Each end of an ankle actuator needs a flexible cover that keeps rain and grit off a greased 10 mm screw, so 1000 are needed a year. Along the screw from the motor's end face, it grips a nose 22 mm in diameter and 2 mm long, behind a 22.8 mm bead that ends at 3 mm, and at its other end a 9.6 mm seat, 2 mm wide between 11.5 mm collars. That seat begins anywhere from 8 to 20 mm from the face as the screw moves without turning, by about 1.5 mm at every stride and by all of it on steep slopes; beside the wide end a fixed plate comes within 12.3 mm of the screw's axis. Inside the nose turns the motor's nut, 15 mm in diameter, which ends 2 mm from the face. The cover's air comes and goes through the motor, which has a vent.

The length more than halves over the full stroke, so the cover has to fold rather than stretch. I press it in silicone, which stays soft in the cold and takes the flexing, round a core between two cheeks. It can then be stripped off the core over its folds.

It is moulded with 17 mm between the end face and the screw's seat, near the long end of the stroke, so it mostly folds and stretches by less than 3 mm. The folds narrow from the motor toward the screw, so that they can partly nest when short. Even so, about 4 mm are left for five flanks of 0.7 to 0.9 mm, and that must be tried. The trial must also show that no fold is pushed into the nose, where the nut turns 1 mm inside the mouth. The folds' inside stays clear of the thread.

No clamps are needed. The cuffs' bores are 21.6 and 9.2 mm, each 0.4 mm under its seat, and bead and collars keep them from creeping off. The wide cuff is 24.4 mm outside as moulded; stretched onto the nose, it just touches the plate.

The model, in FreeCAD:

```python
"""Bellows. z runs along the screw from the middle of the motor, whose end face is at z = 21."""

import FreeCAD as App
import Part
from FreeCAD import Vector

PIVOT_Z = 120
PIVOT_X = -18  # ahead of the shank's axis
FOOT_PIVOT_X = -14
LEAN = 3
UPPER_PIN = (20, 175)  # x, z on the shank
LOWER_PIN = (38, 75)  # x, z on the foot, for a lever of 45
SCREW_D = 10
CUFF_FROM = 11.3
CUFF_TO = 13.3
BEAD_D = 11.5
BEAD_W = 0.8
CASE_END = 21
NOSE_D = 22
NOSE_END = 24
BELLOWS_WALL, CUFF_GRIP = 0.7, 0.2  # the cuffs are stretched onto their seats
SHANK = App.Placement(Vector(FOOT_PIVOT_X, 0, PIVOT_Z), App.Rotation(Vector(0, 1, 0), -LEAN)) * App.Placement(Vector(-PIVOT_X, 0, -PIVOT_Z), App.Rotation())
UPPER_EYE = SHANK.multVec(Vector(UPPER_PIN[0], 0, UPPER_PIN[1]))
LOWER_EYE = Vector(LOWER_PIN[0], 0, LOWER_PIN[1])
HALF_SPAN = (UPPER_EYE - LOWER_EYE).Length / 2


def profile(points):
    """A closed outline through (x, z)."""
    corners = [Vector(x, 0, z) for x, z in points]
    return Part.Face(Part.makePolygon(corners + corners[:1]))


def bellows_lines():
    """The inner and the outer line of a bellows, from the case's nose to the screw's cuff."""
    wide, narrow, start, end = NOSE_D / 2, SCREW_D / 2 - 0.2, NOSE_END + 0.5, HALF_SPAN - CUFF_TO - BEAD_W - 0.3
    folds = [(r, start + (end - start) * k / 5) for k, r in enumerate((wide + 0.5, 8.4, 10.2, 6.8, 8.8, BEAD_D / 2 + 0.1))]
    inner = [(wide - CUFF_GRIP, CASE_END), (wide - CUFF_GRIP, CASE_END + 2), (wide + 0.5, CASE_END + 2), *folds, (folds[-1][0], HALF_SPAN - CUFF_TO),
             (narrow - CUFF_GRIP, HALF_SPAN - CUFF_TO), (narrow - CUFF_GRIP, HALF_SPAN - CUFF_FROM)]
    outer = [(wide + 1.2, CASE_END), (wide + 1.2, start + 0.3), *[(r + 1.6 * BELLOWS_WALL, z) for r, z in folds[1:-1]], (folds[-1][0] + BELLOWS_WALL, end + 0.3), (folds[-1][0] + BELLOWS_WALL, HALF_SPAN - CUFF_TO + 0.5), (narrow + 1, HALF_SPAN - CUFF_FROM)]
    return inner, outer


inner, outer = bellows_lines()
bellows = profile(inner + outer[::-1]).revolve(Vector(0, 0, 0), Vector(0, 0, 1), 360)

result = bellows
Part.show(result)
```
